Close the rear of a small tilting camera head in a toy drone's nose. Datum is the tilt axis, with x forward and z up when the camera looks level.

The head's front half ends in a flat face at x = -1.2 mm, with a square pocket of 6.75 mm open to the rear. In the pocket sits a lens module, 6.5 mm square, its back at x = 0.6; it must be held forward without play. Its ribbon, 3.5 mm wide, leaves backward 2.2 mm above the axis and then bends up.

Behind the head a fixed foam pad, 5 wide and 4 high, centred on the axis, has its free face at x = -3.8. It holds the camera's setting by friction and wants about 0.6 mm of squeeze as the head swings from 2.5 degrees up to 77.5 down. The slot in the nose is 9.2 mm wide. The head weighs 1 g, is set by a child's finger, and is never reopened. 100,000 a year.

The pad wants the same squeeze while the head turns, so the back is part of a cylinder of 4.4 mm radius about the tilt axis: 0.6 mm beyond the pad's free face. From about 45 degrees down the pad passes partly onto the front half. The width is 8.7 mm, inside the nose's slot.

Two tongues, 1.15 mm thick, stand 2.05 mm forward of the back's rim, enter the pocket and bear on the lens module. The back's rim stays 0.25 mm clear of the front half, so the tongues always seat first and the module has no end play. They measure 6.6 mm across, which leaves a thin gap for cement on their flanks.

A slot 4 mm wide, open upward from 1.7 mm above the axis, lets the ribbon out. The piece is injection moulded in ABS, which cements well, with a 0.9 mm curved wall behind its hollow. It parts at the joint face and needs no slides.

The model, in CadQuery:

```python
"""Camera back."""

import cadquery as cq

WALL = 0.9
HEAD_W = 8.8
HEAD_R = 4.4
HEAD_JOINT = -1.2
BACK_JOINT = HEAD_JOINT - 0.25  # the back's rim stays clear of the front, so that its tongues always seat on the lens module
LENS_BLOCK = 6.5
LENS_BACK = 0.6
RIBBON_SLOT, TONGUE_T = (4, 1.7, 2.2), 1.15  # width, sill and ribbon over the pivot

joint = cq.Workplane("YZ", origin=(BACK_JOINT, 0, 0))

back = cq.Workplane("XZ").circle(HEAD_R).extrude((HEAD_W - 0.1) / 2, both=True)
back = back.cut(
    cq.Workplane("XZ").circle(HEAD_R - WALL).extrude((LENS_BLOCK + 0.1 - 2 * TONGUE_T) / 2, both=True)
)
back = back.cut(joint.rect(2 * HEAD_W, 2 * HEAD_W).extrude(2 * HEAD_R))
back = back.union(
    joint.rarray(LENS_BLOCK + 0.1 - TONGUE_T, 1, 2, 1)
    .rect(TONGUE_T, LENS_BLOCK)
    .extrude(LENS_BACK - BACK_JOINT)
)  # two tongues locate it and hold the lens module forward
back = back.cut(
    joint.center(0, RIBBON_SLOT[1] + HEAD_R / 2)
    .rect(RIBBON_SLOT[0], HEAD_R)
    .extrude(-HEAD_R)
)  # the ribbon's way out

result = back
```
